Two equal covers close a gear housing on a turning axle, and meet at its mid-plane. Measure from the point where the axle crosses that plane. Posts with M6 threads end 188 mm out, at 130 mm to each side and 48 mm above and below; their screws pass steel collars of 9 mm diameter. The gear case has a radius of 152 mm and reaches 204 mm down. Below the axle, motors extend 111 mm out, and their plugs reach 111.5 mm to each side, 71 mm out. Axle and cable turn within a radius of 101 mm. Pendulum arms swing past flat faces 162 mm to each side. From there outward a dome on each arm, 184 mm in radius at its rim, closes the covers' open side. The covers keep loose cables out, and carry no load. Two a year.

For a thin shell this size and two pieces a year, I vacuum-form 2.5 mm ABS over one tool, then trim and drill it. The dome's 0.37 m2 is drawn from a base of 0.19 m2, so the sheet thins to about 1.3 mm on average, though the model shows 2.5 mm throughout. The flat meets the tool early and stays thickest. That will do for a cover that carries no load.

The head is part of a sphere of 245 mm radius with a flat end. That size leaves a flat out to about 145 mm, enough for the screws 139 mm from the axle. A mouth of 106 mm radius clears the turning cable by 5 mm; a boss on the tool raises it, so one trimming cut opens it. The sides are cut at 159 mm, 3 mm short of the arms.

The sphere also holds the motors: a corner 204 mm down and 111 mm out lies 232 mm from the centre, 10 mm inside the shell. Below it a lobe 240 mm wide reaches 310 mm down, with 4 degrees of draft for release. The screw holes are 9.4 mm, so the collars take the clamping force and the ABS doesn't.

The model, in CadQuery:

```python
"""Pitch cover."""

import math
import cadquery as cq

POST = (130, 48)
LIMITER_R = 4.5
HEAD_R, HEAD_SLICE_AT, HEAD_FLAT_AT, MOUTH_R = 245, 159, 188, 106  # the flat must hold the screws, which sets the head's size
LOBE_W, LOBE_DOWN, LOBE_TIP_AT, LOBE_SLOPE = 240, 310, 95, 28
COVER_T, COVER_GAP, SKIRT = 2.5, 0.5, 10  # a forming tool runs SKIRT past the cover's rim
UP = (True, True, False)


def polar(r, angle):
    return r * math.cos(math.radians(angle)), r * math.sin(math.radians(angle))


PITCH_COVER_H = HEAD_FLAT_AT + COVER_T


def pitch_cover_body(wall=0):
    slope = cq.Plane((0, -LOBE_DOWN, LOBE_TIP_AT), (1, 0, 0), (0, *polar(1, 90 + LOBE_SLOPE)))
    above_slope = cq.Workplane(slope).workplane(offset=-wall).rect(4 * HEAD_R, 4 * HEAD_R).extrude(HEAD_R)
    outline = (
        cq.Sketch()
        .rect(LOBE_W - 2 * wall, LOBE_DOWN - 100 - 2 * wall)
        .vertices()
        .fillet(44 - wall)
    )
    lobe = (
        cq.Workplane("XY", origin=(0, -(LOBE_DOWN + 100) / 2, -SKIRT))
        .placeSketch(outline)
        .extrude(HEAD_R, taper=4)
        .cut(above_slope)
        .faces(">Z")
        .edges()
        .fillet(22 - wall)
    )
    slab = (
        cq.Workplane("XY", origin=(0, 0, -SKIRT))
        .box(3 * HEAD_R, 3 * HEAD_R, PITCH_COVER_H - wall + SKIRT, centered=UP)
    )
    head = (
        cq.Workplane("XY")
        .sphere(HEAD_R - wall)
        .rotate((0, 0, 0), (0, 0, 1), 90)
        .intersect(slab)
        .faces(">Z")
        .edges()
        .fillet(25 - wall)
    )
    return head.union(lobe)


def make_pitch_cover():
    """Half of the ball-shaped head with its lobe; the arms' domes close its sides. z runs out along the axle, and y up."""
    slice_box = (
        cq.Workplane("XY", origin=(0, 0, COVER_GAP))
        .box(2 * HEAD_SLICE_AT, 2 * LOBE_DOWN + 20, HEAD_R, centered=UP)
    )
    mouth = cq.Workplane("XY").circle(MOUTH_R).extrude(HEAD_R)
    holes = (
        cq.Workplane("XY", origin=(0, 0, PITCH_COVER_H))
        .rarray(2 * POST[0], 2 * POST[1], 2, 2)
        .circle((2 * LIMITER_R + 0.4) / 2)
        .extrude(-COVER_T)
    )
    return (
        pitch_cover_body()
        .cut(pitch_cover_body(COVER_T))
        .intersect(slice_box)
        .cut(mouth)
        .cut(holes)
    )


result = make_pitch_cover()
```
